Background: users fill a chiller's stainless tank through a removable plastic collar in the cabinet's lid. A passage must lead from the collar down to the tank, so that nothing spills into the cabinet.

Heights from the tank's top face:
- The tank's top is stainless sheet with a 40.5 mm hole.
- The lid's underside is at 83.8, its outer face at 85; its hole is 48.
- The collar hangs from the lid's outer face, down to 65. Its plug is 41.2 in diameter, with an O-ring of 36 × 3.5 centred at 72, in a groove 4.5 wide and 36 in diameter at its floor.
- The collar is pushed in and pulled out by hand; the O-ring alone holds and seals it.
- The lid must come off once the collar is out. Hooks hold its front, so it slides back about 5 before it lifts, and nothing may stand in its hole.
- Water and water-glycol, no pressure.
- 1,500 a year.

304 tube of 44.45 × 1.5 has a bore of 41.45, just right for a 41.2 plug, and welds to the tank's top. Welded tube has a seam bead inside, which would catch the plug, with its 0.12 of play per side, and let water past the ring. So the tube is ordered with the inner bead removed flush, and each batch's bore is tried with a 41.3 plug gauge. It then only needs sawing to length, facing and one bevel.

With this bore the O-ring is squeezed from 3.5 to about 2.7, or 22%, enough to seal and to hold the collar by friction.

The neck is 80 long. It ends 3.8 under the lid, which therefore comes off freely, and still reaches 8 above the ring's centre.

A square mouth would shave the ring as it goes in. So the bore opens by 0.8 per side over the last 2.2, about 20°. The mouth is then 43.05 wide, and the free ring measures 36 + 2 × 3.5 = 43, so it enters before it is squeezed. The bevel ends 3.5 above the ring's groove, and leaves 0.7 of wall at the rim.

CAD program (build123d, mm):

```python
"""Neck."""

from build123d import *

CUT = Mode.SUBTRACT
TANK_Z = (278, 410)
NECK_D = 44.45
NECK_WALL = 1.5
NECK_TOP = 490
LEAD_IN = (0.8, 2.2)


def turned(outside, bore=0):
    """Revolves an outside of (diameter, z) points round a plain bore."""
    with BuildPart() as part:
        with BuildSketch(Plane.XZ):
            Polygon((bore / 2, outside[0][1]), *((d / 2, z) for d, z in outside), (bore / 2, outside[-1][1]), align=None)
        revolve(axis=Axis.Z)
    return part.part


outside = [(NECK_D, 0), (NECK_D, NECK_TOP - TANK_Z[1])]
bore = NECK_D - 2 * NECK_WALL

(flare, depth), top = LEAD_IN, outside[-1][1]
with BuildPart() as ring:
    add(turned(outside, bore))
    add(turned([(bore, top - depth), (bore + 2 * flare, top)]), mode=CUT)

result = ring.part
```
